Close the service opening under a robot's elbow, where a fitter reaches the joint's screws. The opening is 88 mm across, at the bottom of a round recess 110 mm wide and 4 mm deep in the arm's flat underside. Four M4 threads stand in the recess on a 99 mm circle, at 45° to the arm. Nothing may hang below the underside, since work passes there. The only load is a knock or a finger, in a dry hall where the robot is moved often and its screws must not shake loose. 600 a year.

A flat disc is enough, because its four screws hold it in place and nothing loads it. It is laser cut from 1 mm DC01, with no tooling, and powder coated against rust.

Thickness is set by the 4 mm recess. The stack is 1 mm of sheet, a 0.5 mm serrated washer that keeps the screw from shaking loose, and a 2.2 mm button head. That makes 3.7 mm, and the powder on the disc's two faces adds about 0.15 mm, so the heads stay about 0.15 mm inside the underside. A 2 mm sheet would push them out by about 0.85 mm.

The disc is 109 mm across, 0.5 mm clear all round, so that paint in the recess doesn't jam it. Its four 4.5 mm holes take up the scatter of the threads.

The model, in OpenSCAD:

```openscad
// Elbow lid.

$fn = 96;

M4_CLEAR = 4.5;  // clearance hole
ELBOW_LID_D = 109;
ELBOW_LID_PITCH = 99;
LID_T = 1;
DIAGONALS = [45, 135, 225, 315];
eps = 0.01;

module elbow_lid_bolts() {
    for (angle = DIAGONALS)
        rotate([0, 0, angle])
            translate([ELBOW_LID_PITCH / 2, 0, -eps])
                cylinder(d = M4_CLEAR, h = LID_T + 2 * eps);
}

difference() {
    cylinder(d = ELBOW_LID_D, h = LID_T, $fn = 240);
    elbow_lid_bolts();
}
```
